Each finger of an inflatable glove has a small quarter-turn valve in its air tube. You have the housing; we make 150,000 a year.

Datum: where the tube's axis (y) crosses the stem's axis (z, up). Tubes of 4 mm bore and 7 mm outside push on from both sides, and their ends stop at y = ±5.1. Keep the whole length within 22 mm, since the tubes bend right behind it.

The stem is about 6 mm thick, tapers by 0.6° a side and widens upward. From the lower end at z = −6 to z = 3.5 a soft seal surrounds it, which needs a room about 7.7 mm wide. Above that the housing guides the stem. The handle's underside is at z = 8.15. Two opposite lugs hang from it down to z = 6.15; each spans 40° and reaches out to 5 mm radius. Counted anticlockwise from +x, seen from above, their middles stand at −45° and 135° with the valve open, and at 45° and 225° with it shut. They must stop the handle after 90° either way, against a hard twist of 0.3 N m. The pressure is 1 bar.

Tube ends, seal, guide and stops all fit on one barrel, 10 mm across and 14 mm high. PP suits it, because a soft TPE seal bonds to it when moulded in.

Below, the seal's room narrows from 7.8 to 7.6 mm toward the top, so its core draws downward, and the wall is 1.1 mm. From z = 3.5 the bore shrinks to 6.4 mm and guides the stem.

Two notches in the upper rim span 130° each. The 40° lugs can turn 90° in them. At 0.3 N m each lug presses with 37 N on about 3.3 mm², or 11 MPa.

The barbs are 5 mm long, which makes 20 mm over both. That leaves room for one 5 mm ridge each in the 4 mm tubes; their hold must be tested. The passage is 2.6 mm wide. Two rims of 11 mm run round the barrel, above and below the tubes.

CAD program (FreeCAD, mm):

```python
"""Valve body."""

import math
import FreeCAD as App
import Part
from FreeCAD import Vector

TUBE = 7
BARB = 5
BARB_SHANK = 4.3
BARB_TIP = 3.9
BARB_LONG = 5
PASSAGE = 2.6
BARREL, BARREL_RIM, BARREL_LOW, BARREL_HIGH, STEM, STEM_DRAFT = 10, 11, -6, 8, 6, 0.6
SEAT_WALL = 1
SEAT_SQUEEZE = 0.15
SEAT_TOP = 3.5
STEM_PLAY = 0.15
VALVE_TURN = 90
LUG_ANGLE = 40
LUG_HIGH = 2


def barb(start, way=1, sunk=1.5):
    """A hose barb along y for the 4 mm bore, with a ridge."""
    along = Vector(0, way, 0)
    ridge = start + BARB_LONG - 2.8
    shank = Part.makeCylinder(BARB_SHANK / 2, ridge - start + sunk, along * (start - sunk), along)
    rim = Part.makeCylinder(BARB / 2, 0.4, along * ridge, along)
    tip = Part.makeCone(BARB / 2, BARB_TIP / 2, 2.4, along * (ridge + 0.4), along)
    return shank.multiFuse([rim, tip])


def sector(inner, outer, first, last, z, high):
    """A part of a ring round z, between two angles."""
    part = Part.makeCylinder(outer, high, Vector(0, 0, z), Vector(0, 0, 1), last - first)
    part.rotate(Vector(0, 0, 0), Vector(0, 0, 1), first)
    return part.cut(Part.makeCylinder(inner, high, Vector(0, 0, z)))


def stem_form(low, high, more=0.0, way=1):
    """The plug's stem, or a bore round it; it widens upward, or downward with way -1"""
    r_low, r_high = [STEM / 2 + more + way * z * math.tan(math.radians(STEM_DRAFT)) for z in (low, high)]
    return Part.makeCone(r_low, r_high, high - low, Vector(0, 0, low))


def seat_room():
    return stem_form(BARREL_LOW, SEAT_TOP, SEAT_WALL - SEAT_SQUEEZE, -1)


body = Part.makeCylinder(BARREL / 2, BARREL_HIGH - BARREL_LOW, Vector(0, 0, BARREL_LOW))
rims = [Part.makeCylinder(BARREL_RIM / 2, 2, Vector(0, 0, z)) for z in (BARREL_LOW, TUBE / 2 + 0.5)]
barbs = [barb(BARREL / 2, way) for way in (1, -1)]
body = body.multiFuse(rims + barbs).removeSplitter()

body = body.cut(seat_room())
body = body.cut(stem_form(SEAT_TOP, BARREL_HIGH, STEM_PLAY))
body = body.cut(Part.makeCylinder(PASSAGE / 2, 30, Vector(0, -15, 0), Vector(0, 1, 0)))

swing = (VALVE_TURN + LUG_ANGLE) / 2
for side in (0, 180):  # the lugs' quarter turn
    body = body.cut(sector(1, BARREL_RIM / 2 + 1, side - swing, side + swing, BARREL_HIGH - LUG_HIGH, 3))

result = body.removeSplitter()
Part.show(result)
```
